- Holds a line-sensor bar out in front of a small robot.
- Datum: midway between two M3 fixings on the main board, 13 mm to either side.
- The bar's two M3 fixings are 61.5 mm ahead, 16.5 mm to either side.
- A ribbon of eight wires, 14 mm wide, rises from the board 1.5 mm ahead of the datum. It is soldered there and must stay in place when this part is changed.
- If the robot pitches forward, up to 3 N push up at the bar's fixings.
- In a crash this part should give way before the main board does.
- One a year, plus spares on demand.

This is a deliberate weak link, so it should be light, flat and quick to cut again. I laser cut it from 2 mm birch plywood with the grain along the neck, and paint it.

The neck is 10 mm wide. From the bar's fixings to its narrow end is 37.5 mm, so 3 N gives 113 N mm on 6.67 mm³, or 17 MPa. Across the root's two screw holes it is 3 × 61.5 / 7.07 = 26 MPa. Birch plywood breaks near 90 MPa, which is about 10 N there and 16 N in the neck.

The weak spot is the strip of wood ahead of the slot, which passes the neck's load out to the screws by twisting. If it were only 5.5 mm from front to rear, it would carry 3 × 55.2 / 2 = 83 N mm a side, or 83 / (0.263 × 5.5 × 2²) = 14 MPa of shear. Birch plywood shears near 10 MPa, so that boom could break at about 2 N, in a mere pitch. The root's front edge therefore lies 19 mm ahead of the datum, which makes the strip 15.5 mm. It carries 3 × 50.2 / 2 = 75 N mm a side, or 75 / (0.306 × 15.5 × 2²) = 4 MPa, which puts its break near 7.5 N: safe in a pitch, gone in a hard crash.

The neck widens to a 34 mm root and a 42 mm head, so that the fixings have wood around them. At the root, 5 mm radii keep the break out of the corners.

The root is forked, with a 17 mm slot open to the rear. It clears the ribbon by 1.5 mm a side, and a broken boom slides off forward with no soldering.

The model, in build123d:

```python
"""Boom. A neck between a winged head and a root that is forked round the ribbon. The origin lies between the root's screws."""

import math
from build123d import *

LEFT, RIGHT = -1, 1
SIDES = (LEFT, RIGHT)
M3_HOLE = 3.2
GRID = 2.54
BOOM_T, BOOM_NECK, BOOM_CORNER, BOOM_FLARE = 2.0, 5.0, 1.5, 5.0
BOOM_SCREW_X = -18.0
BOOM_SCREW_Y = 13.0
ROOT_FRONT, ROOT_REAR, ROOT_HALF, ROOT_NOTCH_X, ROOT_NOTCH_HALF = -37.0, -14.0, 17.0, -21.5, 8.5  # the strip ahead of the notch is twisted by the neck's load
HEAD_REAR, HEAD_SHOULDER = -61.5, 13.0
HEAD_WING, HEAD_FRONT, HEAD_HALF = -74.0, -84.0, 21.0
BAR_X = -74.4
BAR_SCREW_X = -2 * GRID
BAR_SCREW_Y = 6.5 * GRID


def near(sketch, points):
    """The corners of a sketch at these points."""
    return [min(sketch.vertices(), key=lambda v: math.dist((v.X, v.Y), p)) for p in points]


def both_sides(half):
    """An outline from its right half, which is given from front to rear."""
    return [(x, -y) for x, y in half] + list(reversed(half))


BOOM_HOLES = [(x - BOOM_SCREW_X, s * y) for s in SIDES for x, y in ((BOOM_SCREW_X, BOOM_SCREW_Y), (BAR_X + BAR_SCREW_X, BAR_SCREW_Y))]

half = [(HEAD_FRONT, HEAD_HALF), (HEAD_WING, HEAD_HALF), (HEAD_WING, HEAD_SHOULDER),
        (HEAD_REAR, HEAD_SHOULDER), (HEAD_REAR, BOOM_NECK), (ROOT_FRONT, BOOM_NECK), (ROOT_FRONT, ROOT_HALF), (ROOT_REAR, ROOT_HALF),
        (ROOT_REAR, ROOT_NOTCH_HALF), (ROOT_NOTCH_X, ROOT_NOTCH_HALF)]
with BuildPart() as boom:
    with BuildSketch() as shape:
        corners = [(x - BOOM_SCREW_X, y) for x, y in both_sides(half)]
        roots = [(ROOT_FRONT - BOOM_SCREW_X, side * BOOM_NECK) for side in SIDES]
        Polygon(*corners, align=None)
        fillet(near(shape, [p for p in corners if p not in roots]), BOOM_CORNER)
        fillet(near(shape, roots), BOOM_FLARE)
    extrude(amount=BOOM_T, dir=(0, 0, 1))
    with Locations(BOOM_HOLES):
        Hole(M3_HOLE / 2)

result = boom.part
```
